- An air bellows on a glove's finger needs an inlet at its root end. This part closes the bellows there and takes the air tube.
- Datum: the outer end face of the soft block that holds the bellows.
- The block's bore is 12.6 mm, opening to 13.1 mm at the face. The block is 15.5 mm wide with a round top; its rim is rounded by 0.7 mm, so the flat face is 14.1 mm wide.
- The bellows' spout is 10.5 mm outside, ends level with the face and is straight for 7.1 mm inward.
- Tube: soft silicone, 6 mm outside, 3 mm bore. It leaves square to the face, and a customer must be able to see it and push it back on by hand.
- Air from -60 to +100 kPa, 210 in a fault. Vacuum pulls the part into the block with 9.5 N.
- 100,000 a year.

Two joints meet here: a permanent one to the bellows and one that a customer may remake. For the first, a 7 mm deep socket is bonded over the spout and into the bore, with 0.05 mm for cement on each side. At 210 kPa the air pushes it out with at most 88 mm² × 0.21 = 18.5 N, or 0.09 MPa on the spout's bond.

Under vacuum a 15 mm flange bears on the block's face, so the cement doesn't carry the pull alone. It covers the face's whole flat ring.

The whole 7.5 mm barb stands outside the block, where fingers can reach the tube. Its 4 mm crest stretches the 3 mm bore by a third, and its 2.8 mm nose starts the tube easily.

I mould it in PA6, which is tough enough for the 0.5 mm wall at the nose. The bore tapers from 2 mm to 1.84 mm, so its core pin draws out through the socket.

The part in CadQuery (millimetres):

```python
"""Nipple. A cap, bonded over the bellows' spout and into the base block, with its whole barb in the open.
The block lies between its flange, which takes the pull of the vacuum, and the bellows' last fold, which takes the push of the air."""

import cadquery as cq

ROOT_D = 10.5
NECK_D = 13
TIGHT = 0.4  # of rubber on or in what it grips: twice the tolerance of a rubber moulding
SEAT_D = NECK_D - TIGHT
LEAD_IN = 0.5
SPOUT_D, SOCKET_L, SOCKET_FLOOR, BOND_GAP = ROOT_D, 7, 1.2, 0.1
CAP_D = SEAT_D - BOND_GAP
FLANGE_D = 15

STEM_L = 7.5
BARB_L = 3
BRANCH_FITS = 3  # the bore of its tube
BRANCH_STEM, BRANCH_CREST, BRANCH_BORE, BRANCH_TEETH = 3.6, 4, 2, 1
NOSE_PLAY, NOSE_CHAMFER = 0.2, 0.3  # a barb's nose is smaller than its tube's bore
ROOT_ROUND = 0.4  # inside corners of the small mouldings


def barb(z, sense=1):
    """Radius and height of a hose barb that stands on z: a plain stem, its teeth, and a chamfered nose."""
    *backs, end = (STEM_L + (k - 1) * BARB_L for k in range(BRANCH_TEETH + 1))
    stem, crest, nose = BRANCH_STEM / 2, BRANCH_CREST / 2, (BRANCH_FITS - NOSE_PLAY) / 2
    corners = [(stem, 0), *((r, h) for h in backs for r in (stem, crest)), (nose + NOSE_CHAMFER, end - LEAD_IN), (nose, end)]
    return [(r, z + sense * h) for r, h in corners]


def turned(profile):
    """A round piece from its corners: radius, height, and the corner's rounding if it has one."""
    points = [corner[:2] for corner in profile]
    half = cq.Sketch().polygon([*points, points[0]])
    for r, z, size in (corner for corner in profile if len(corner) == 3):
        half = half.reset().vertices(cq.selectors.NearestToPointSelector((r, z, 0))).fillet(size)
    return cq.Workplane("XZ").placeSketch(half.reset()).revolve(360, (0, 0, 0), (0, 1, 0))


SOCKET_R = (SPOUT_D + BOND_GAP) / 2
SOCKET = [(SOCKET_R - 0.03, 0, ROOT_ROUND / 2), (SOCKET_R + 0.03, SOCKET_L - LEAD_IN), (SOCKET_R + LEAD_IN / 2, SOCKET_L)]
CAP = [(CAP_D / 2 - 0.2, SOCKET_L - 0.01), (CAP_D / 2, SOCKET_L - LEAD_IN)]
NIPPLE_BORE = [(BRANCH_BORE / 2 - 0.08, -SOCKET_FLOOR - STEM_L), (BRANCH_BORE / 2, 0), *SOCKET]

flange = [(CAP_D / 2, -0.01), (FLANGE_D / 2, -0.03), (FLANGE_D / 2, 0.06 - SOCKET_FLOOR, ROOT_ROUND)]

result = turned([*NIPPLE_BORE, *CAP, *flange, (BRANCH_STEM / 2, -SOCKET_FLOOR, ROOT_ROUND), *barb(-SOCKET_FLOOR, -1)[1:]])
```
